- Orange trim ring on a wrist joint's end cap. It spreads the pull of three screws over the cap's thin edge.
- 900 a year, all visible at eye level.
- Datum: the flat edge of the cap on which the ring lies, and the joint's axis.
- That edge is 80 mm across. The cap's round crown is 64 mm across, stands 2.4 mm high and has a 0.5 mm fillet round its foot; ring and crown should finish level.
- Screws: M2.5 button heads, 4.7 mm across and 1.4 mm high, at a radius of 36.2 mm, at 30°, 150° and 270°.
- Hands guide the arm here, so no sharp outer edge.

The ring is 80 mm outside, flush with the cap, and 2.4 mm thick, level with the crown. Its 65 mm bore leaves 0.5 mm round the crown, just the width of the fillet at its foot, and opens by 0.1 mm on the radius toward the top, as draft.

I mould it in orange PC-ABS. The colour goes right through, so scratches don't show as they would in paint, and 900 a year justify a simple two-plate mould gated at the rim.

Each screw gets a 2.9 mm hole and a 5.1 mm counterbore, half the thickness deep. That leaves 1.2 mm of plastic under the head and about 1.1 mm toward the bore. On the outside the rounded edge thins the wall to about 0.5 mm at the very top. The head then stands about 0.2 mm proud. Sinking it fully would thin the seat to 1 mm, and I prefer the stronger seat. The outer top edge has a 0.8 mm radius for the hand.

The part in OpenSCAD (millimetres):

```openscad
// Small cap ring.

$fn = 240;
eps = 0.01;

RING_THICK = 2.4;
POST_ANGLES = [30, 150, 270];  // standoffs and cap screws

d = 80;
ring_bore = 65;
cap_screw = 2.5;
cap_screw_clear = 2.9;
cap_screw_r = 36.2;
rim_fillet = 0.8;
bore_flare = 0.1;  // added to the bore's radius at the top

module ring() {
    rotate_extrude()
        polygon(concat(
            [[ring_bore / 2, 0], [d / 2, 0]],
            [for (a = [0 : 5 : 90])
                [d / 2 - rim_fillet + rim_fillet * cos(a),
                 RING_THICK - rim_fillet + rim_fillet * sin(a)]],
            [[ring_bore / 2 + bore_flare, RING_THICK]]
        ));
}

module cap_screw_holes(z0, z1, d) {
    for (a = POST_ANGLES)
        rotate([0, 0, a])
            translate([cap_screw_r, 0, z0])
                cylinder(d = d, h = z1 - z0);
}

difference() {
    ring();
    cap_screw_holes(-eps, RING_THICK + eps, cap_screw_clear);
    cap_screw_holes(RING_THICK / 2, RING_THICK + eps, 2 * cap_screw + 0.1);
}
```
